The front wheels of a robot mower carry free rollers round their rims, so that the nose can slide sideways. We need the outer layer of one roller.

The roller's axis lies 85 mm from the wheel's axis, at a tangent to the rim. The wheel must roll on a circle of 100 mm radius. The layer sits on a nylon core 44 mm long, 12 mm in radius at its middle and 11 at both ends. The posts beside the roller stand 22.4 mm from its middle.

One roller at a time may carry 70 N. Driving pushes it along its own axis with up to 56 N, on wet grass, soil and paving. There are 32 in a mower, so 640,000 a year.

The layer has to grip, wear slowly on paving and stay on its core while the drive tries to push it off endways. I mould TPU straight onto the core, which saves fitting 640,000 sleeves. The core is 1 mm thicker in radius at its middle than at its ends, so the layer is locked against sliding either way.

The outside is not a cylinder. It follows the 100 mm rolling circle, from 15 mm radius at the middle to 12.8 near the ends, so the wheel doesn't bump along on the rollers' middles. That leaves 3 mm of TPU in the middle and 1.7 near the ends. The layer is as long as the core, which leaves 0.4 to each post, and its edges are bevelled.

Six V grooves, 1 mm deep, run round it. They lie across the driving direction, so their edges bite when the wheel pulls.

The model, in FreeCAD:

```python
"""Roller tread."""

import math
import FreeCAD as App
import Part
from FreeCAD import Vector

WHEEL_R = 100
ROLLER_R = 15
ROLLER_LENGTH = 44
TREAD = 3
ROLLER_AT = WHEEL_R - ROLLER_R

half, r = ROLLER_LENGTH / 2, ROLLER_R - TREAD
end = math.sqrt(WHEEL_R**2 - (half - 1) ** 2) - ROLLER_AT

arc = Part.Arc(Vector(end, 0, 1 - half), Vector(ROLLER_R, 0, 0), Vector(end, 0, half - 1)).toShape()
points = [(end, half - 1), (end - 0.8, half), (r - 1, half), (r, 0), (r - 1, -half), (end - 0.8, -half), (end, 1 - half)]
lines = Part.makePolygon([Vector(x, 0, z) for x, z in points])
profile = Part.Face(Part.Wire([arc] + lines.Edges))

grooves = []
for z in (-15, -9, -3, 3, 9, 15):
    x = math.sqrt(WHEEL_R**2 - z**2) - ROLLER_AT
    corners = [(x + 1, z), (x, z + 1), (x - 1, z), (x, z - 1), (x + 1, z)]
    grooves.append(Part.Face(Part.makePolygon([Vector(a, 0, b) for a, b in corners])))
profile = profile.cut(grooves).Faces[0]

tread = profile.revolve(Vector(0, 0, 0), Vector(0, 0, 1), 360)

result = tread
Part.show(result)
```
